The body of a hand pipette, 50,000 a year, from a maker without unscrewing moulds. Millimetres from its foot on the plunger axis; z up, x towards the ejector.
- Metering nut, 8.8 across, forked at y ±7: slides 18 below a stop at z 90 without turning; an 8.5 knob passes the stop.
- A 14.6 spring stands at z 92; a 16.2 collar lands there with 100 N.
- M18×1 nut: engages above z 117.5. Its friction ring, 17 across, needs a closed bore round z 112.
- Counter: z 29 to 60, but only to 56.3 beyond y ±7, behind a 7.2×25.2×1 pane centred at z 44 on −y.
- Foot plug, 29 deep: two 1.7 screws at x 8.8, y ±7.
- Ejector side, x 10.8: 4 mm spring stands at z 66, x 13; pusher stops at z 8, y ±6.3, with 100 N; cover 19.2 wide.
- Hangs on a 20 mm forefinger.

Everything hangs on the stop at z 90, so I make it a flat 2 mm ledge where two end cores meet. The body is a PC-ABS moulding with 0.5° of draft and a 1.8 mm wall at the foot.

Above the ledge the bore starts at 16.3 mm and stays under the M18 thread's core size. The thread is tapped from z 117.5, and the friction ring keeps a smooth, closed bore below it. Two ribs, 2 mm wide at their lower ends, guide the nut's forks.

A hook with a 12.3 mm inner radius takes the finger. It is cored by a 12 mm wide trough, with a seat for a screwed cover. Pockets core the thick wall beneath it and leave at least 1.1 mm round the bore.

On the ejector side stand a spring lug and two stop lugs. Each stop lug is 5 mm high and sees about 15 MPa from 50 N. Grooves in the same side take the cover's tongues. The pane lies in an outside rebate.

CAD program (CadQuery, mm):

```python
"""Handle."""

import cadquery as cq
from math import acos, atan2, cos, degrees, hypot, radians, sin, tan

DRAFT = 0.5
HALF_DEPTH = 11.5
FLAT = 4.6                                   # half the front facet, even along the handle
BACK_X, CHEEK = -14.2, (-9, 9)               # round side under the hook, and where it meets the facet
SEAM, SIDE_X, SIDE_Y = (10.2, 9.7), 10.8, 9  # seam, and the flat side that the ejector runs on
TOP, TOP_SLOPE = 127.4, 7.5
BLANK_H = TOP + 4                            # clear of hook and slope
WALL, ROOM_X = 1.8, 9.1                      # wall at the foot, and the room's side towards the ejector
LEDGE, LEDGE_T, LEDGE_HOLE = 90, 2, 9        # upper stop
RIB_W, RIB_Y = 2, 7                          # guides of the volume nut
BORE_D = 16.3                                # over the ledge; closed all round, and under the thread's core size to the top
POCKET_W, POCKET_WALL, POCKET_Z = 11, 1.3, 102  # two pockets core the wall under the hook, and end at a web
GROOVE_Y, GROOVE_W = 7.9, 1.3                # for the cover's tongues
GROOVES = ((12, 124, 3), (93, 116, 4.3))     # from, to and depth; the deep length cores the corners beside the bore
HOOK_HALF, HOOK_EDGE, HOOK_CROWN, HOOK_TIP_R = 9.3, 1.7, 1, 1.9
HOOK_OUT, HOOK_OUT_R = (-21, 113.8), 16.7    # centres and radii of the hook's back and of its hollow
HOOK_IN, HOOK_IN_R = (-22.9, 110.2), 12.3
HOOK_ROOT = (-6, 127.9)                      # where its back starts
HOOK_NOSE_X = -37.1                          # a narrow land, on which the gate is trimmed
LID_SPAN, LID_HALF, LID_T = (-33, -8), 6.8, 1.5  # hook cover
TROUGH_SPAN, TROUGH_W, TROUGH_FLOOR = (-32, -10.5), 12, 2  # the hook is cored under its cover
HOLE_X, HOLE_D, SCREW_SEAT, SCREW_FLOOR = -23.5, 5, 124.2, 1.3
SCREW_D = 1.7
SCREW_L = 8
SCREW_PILOT = 0.8 * SCREW_D
SCREW_HOLE = SCREW_D + 0.3
WINDOW_Z, WINDOW_W, WINDOW_L, RECESS_L, RECESS_DEEP = 44, 6, 24, 27, 0.4
PANE_LAP = 0.7
PANE_Y = -10.2
COLLAR_TOP = 110
CAL_D = 18
CAL_PITCH = 1
CAL_PLAIN = 9.5
CAL_TURNS = 2
CAL_TAPPED, CAL_MOUTH = COLLAR_TOP + CAL_PLAIN - CAL_TURNS * CAL_PITCH, 125.6  # the handle's thread, from and to
RING_PITCH = 6.2
DRUM_H = 2.8
HUNDREDS_Z = 40.1
UNITS_Z = HUNDREDS_Z + 2 * RING_PITCH
CROWN_H = 0.8
CLICK_Z = UNITS_Z + DRUM_H + CROWN_H + 0.2
RIB_END = CLICK_Z + 0.3
STEP_W = 0.7
STEP_H = 3
STEP_HALF = 8.75
EAR_Z, CLOSURE_SCREWS = 1.5, ((8.8, 7), (8.8, -7))
EJECT = 8                                    # travel
PUSHER_END = 16
LUG_TOP = 66
LUG_H = 9
LUG_W = 2
LUG_OUT = 4.1
STOP_Y, STOP_W, STOP_OUT = 6.3, 1.5, 3.5     # two lugs under the pusher's walls take the thumb's full force


def lean(length, angle=DRAFT):
    return length * tan(radians(angle))


def polar(radius, angle, centre=(0, 0)):
    return centre[0] + radius * cos(radians(angle)), centre[1] + radius * sin(radians(angle))


def level(z):
    return cq.Workplane("XY", origin=(0, 0, z))


def mirrored(points):
    return [(x, -y) for x, y in reversed(points)]


def sloped(x, z):
    """A plane through (x, z) that falls towards the ejector like the handle's top."""
    return cq.Plane((x, 0, z), normal=(sin(radians(TOP_SLOPE)), 0, cos(radians(TOP_SLOPE))))


def room(play=0.0):
    """The section of the handle's lower room at the foot, less the play."""
    cheek = (CHEEK[0] + WALL / 2, WALL * cos(radians(30)) - CHEEK[1])
    front = [cheek, (-FLAT + WALL / 4, WALL - HALF_DEPTH), (FLAT - WALL / 4, WALL - HALF_DEPTH)]
    outline = (
        cq.Workplane("XY")
        .polyline(front)
        .threePointArc((ROOM_X, 0), mirrored(front)[0])
        .polyline(mirrored(front))
        .threePointArc((BACK_X + WALL, 0), cheek)
        .close()
    )
    return outline.offset2D(-play, "intersection") if play else outline


def hook_crest():
    """The angle on the hook's back at which its straight run from the root ends."""
    x, z = HOOK_ROOT[0] - HOOK_OUT[0], HOOK_ROOT[1] - HOOK_OUT[1]
    return degrees(atan2(z, x) + acos(HOOK_OUT_R / hypot(x, z)))


def hook():
    """The finger hook, solid, crowned from its middle plane; its tip touches both arcs."""
    crest, between = hook_crest(), cq.Vector(*HOOK_IN) - cq.Vector(*HOOK_OUT)
    a, b, c = HOOK_OUT_R - HOOK_TIP_R, HOOK_IN_R + HOOK_TIP_R, between.Length
    end = degrees(atan2(between.y, between.x) - acos((a * a + c * c - b * b) / (2 * a * c))) % 360
    tip = cq.Vector(*polar(a, end, HOOK_OUT))
    nose = tip + (cq.Vector(*HOOK_IN) - tip).normalized() * HOOK_TIP_R
    armpit = polar(HOOK_IN_R, 10, HOOK_IN)
    beyond_nose = (
        cq.Workplane(cq.Plane((HOOK_NOSE_X, 0, 0), normal=(1, lean(1, HOOK_CROWN), 0)))
        .rect(300, 300)
        .extrude(-5)
    )
    return (
        cq.Workplane("XZ")
        .moveTo(*HOOK_ROOT)
        .lineTo(*polar(HOOK_OUT_R, crest, HOOK_OUT))
        .threePointArc(polar(HOOK_OUT_R, (crest + end) / 2, HOOK_OUT), polar(HOOK_OUT_R, end, HOOK_OUT))
        .tangentArcPoint((nose.x, nose.y), relative=False)
        .tangentArcPoint(armpit, relative=False)
        .lineTo(HOOK_ROOT[0], armpit[1])
        .close()
        .extrude(HOOK_HALF, taper=HOOK_CROWN)
        .faces("<Y")
        .edges()
        .filter(lambda e: e.Center().x < CHEEK[0])
        .fillet(HOOK_EDGE)
        .cut(beyond_nose)
        .mirror("XZ", union=True)
    )


def under_lid(depth=LID_T):
    """All that lies that far below the hook's back."""
    radius, crest = HOOK_OUT_R - depth, hook_crest()
    start = polar(radius, crest, HOOK_OUT)
    run = polar(HOOK_OUT_R, crest - 90, start)
    return (
        cq.Workplane("XZ")
        .moveTo(*start)
        .threePointArc(polar(radius, (crest + 180) / 2, HOOK_OUT), polar(radius, 180, HOOK_OUT))
        .lineTo(run[0], HOOK_OUT[1])
        .lineTo(*run)
        .close()
        .extrude(2 * HALF_DEPTH, both=True)
    )


def pocket_plan(play, bore):
    """A crescent between the round side's wall and the wall of a bore."""
    return (
        cq.Sketch()
        .face(room(play).val())
        .circle(bore / 2 + POCKET_WALL, mode="s")
        .push([(BACK_X, 0)])
        .rect(-BACK_X, POCKET_W, mode="i")
        .reset()
    )


def lower_room():
    """What the foot core forms: the room under the ledge, a pocket over it, and the step and screw holes for the closure."""
    pocket = level(LEDGE).placeSketch(pocket_plan(lean(LEDGE) + 0.1, BORE_D)).extrude(POCKET_Z - LEDGE, taper=DRAFT)
    # the step runs out on the ejector side, where the closure has its ears
    step = room(-STEP_W).extrude(STEP_H).union(
        cq.Workplane("XY").box(SIDE_X, 2 * STEP_HALF, STEP_H, centered=(False, True, False))
    )
    screws = level(0).pushPoints(CLOSURE_SCREWS).circle(SCREW_PILOT / 2).extrude(EAR_Z + SCREW_L + 0.8)
    return room().extrude(LEDGE, taper=DRAFT).union(pocket).union(step).union(screws)


def upper_room():
    """What the top core forms: bore, pocket, the hook's trough and the seat of its cover."""
    seat = (
        cq.Workplane("XY", origin=(sum(LID_SPAN) / 2, 0, HOOK_OUT[1]))
        .rect(LID_SPAN[1] - LID_SPAN[0], 2 * LID_HALF)
        .extrude(TOP)
        .edges("|Z")
        .fillet(2)
        .cut(under_lid(LID_T + 0.1))
    )
    trough = (
        cq.Workplane("XY", origin=(sum(TROUGH_SPAN) / 2, 0, BLANK_H))
        .placeSketch(cq.Sketch().rect(TROUGH_SPAN[1] - TROUGH_SPAN[0], TROUGH_W).vertices().fillet(1.5))
        .extrude(HOOK_IN[1] - TOP, taper=1)
    )
    floor = (
        cq.Workplane("XZ", origin=(HOOK_IN[0], 0, HOOK_IN[1]))
        .circle(HOOK_IN_R + TROUGH_FLOOR)
        .extrude(HALF_DEPTH, both=True)
    )
    boss = cq.Solid.makeCone(
        HOLE_D / 2 + 1.5, HOLE_D / 2 + 1.2, 3, cq.Vector(HOLE_X, 0, SCREW_SEAT + SCREW_FLOOR - 3)
    )
    depth = BLANK_H - LEDGE - LEDGE_T
    bore = cq.Solid.makeCone(BORE_D / 2, BORE_D / 2 + lean(depth), depth, cq.Vector(0, 0, LEDGE + LEDGE_T))
    mouth = level(CAL_MOUTH).circle(CAL_D / 2 + 0.1).extrude(BLANK_H - CAL_MOUTH)
    pocket = (
        level(BLANK_H)
        .placeSketch(pocket_plan(-0.3, CAL_D - 0.2))
        .extrude(POCKET_Z + WALL - BLANK_H, taper=DRAFT)
    )
    return trough.cut(floor).cut(boss).union(seat).union(bore).union(mouth).union(pocket)


half = [CHEEK, (-FLAT, HALF_DEPTH), (FLAT, HALF_DEPTH), SEAM, (SIDE_X, SIDE_Y)]
part = (
    cq.Workplane("XY")
    .polyline(half + mirrored(half))
    .threePointArc((BACK_X, 0), CHEEK)
    .close()
    .extrude(BLANK_H)
    .cut(cq.Workplane(sloped(0, TOP)).rect(60, 60).extrude(20))
    .union(hook())
    .cut(lower_room())
    .cut(upper_room())
    .cut(level(LEDGE).circle(LEDGE_HOLE / 2).extrude(LEDGE_T))
)
# tapped, for want of an unscrewing core
part = part.cut(level(CAL_TAPPED).circle(CAL_D / 2).extrude(TOP))

# ribs that guide the volume nut; the end of the one on +y keeps the counter down
rib_depth = HALF_DEPTH - 1.5 - RIB_Y
part = part.union(
    level(LEDGE)
    .rarray(1, 2 * RIB_Y + rib_depth, 1, 2)
    .rect(RIB_W + 2 * lean(LEDGE - RIB_END), rib_depth + 2 * lean(LEDGE - RIB_END))
    .extrude(RIB_END - LEDGE, taper=DRAFT)
)

# window opening, its rebate, and the recess with its sloping ends
window = cq.Workplane("XY", origin=(0, -HALF_DEPTH, WINDOW_Z))
part = (
    part.cut(window.box(WINDOW_W, 2 * (WALL + 1), WINDOW_L, combine=False))
    .cut(
        window.box(
            WINDOW_W + 2 * PANE_LAP, 2 * (HALF_DEPTH + PANE_Y), WINDOW_L + 2 * PANE_LAP, combine=False
        )
    )
    .cut(
        cq.Workplane("XZ", origin=(0, -HALF_DEPTH, WINDOW_Z))
        .rect(2 * SEAM[0], RECESS_L + 2 * RECESS_DEEP)
        .extrude(-RECESS_DEEP, taper=45)
    )
)

# ejector side: grooves for the cover, spring seat and lower stops
for low, high, deep in GROOVES:
    part = part.cut(
        cq.Workplane("YZ", origin=(SIDE_X, 0, (low + high) / 2))
        .pushPoints([(-GROOVE_Y, 0), (GROOVE_Y, 0)])
        .rect(GROOVE_W, high - low)
        .extrude(-deep, taper=DRAFT)
    )
part = part.union(
    cq.Workplane("YZ", origin=(SIDE_X, 0, LUG_TOP - LUG_H / 2))
    .rect(LUG_W, LUG_H)
    .extrude(LUG_OUT, taper=DRAFT)
).union(
    cq.Workplane("YZ", origin=(SIDE_X, 0, (STEP_H + PUSHER_END - EJECT) / 2))
    .pushPoints([(-STOP_Y, 0), (STOP_Y, 0)])
    .rect(STOP_W, PUSHER_END - EJECT - STEP_H)
    .extrude(STOP_OUT, taper=DRAFT)
)

# screw hole under the hook
screw = cq.Workplane("XY", origin=(HOLE_X, 0, SCREW_SEAT))
part = part.cut(screw.circle(HOLE_D / 2).extrude(-4, combine=False))
part = part.cut(screw.circle(SCREW_HOLE / 2).extrude(SCREW_FLOOR, combine=False))

result = part
```
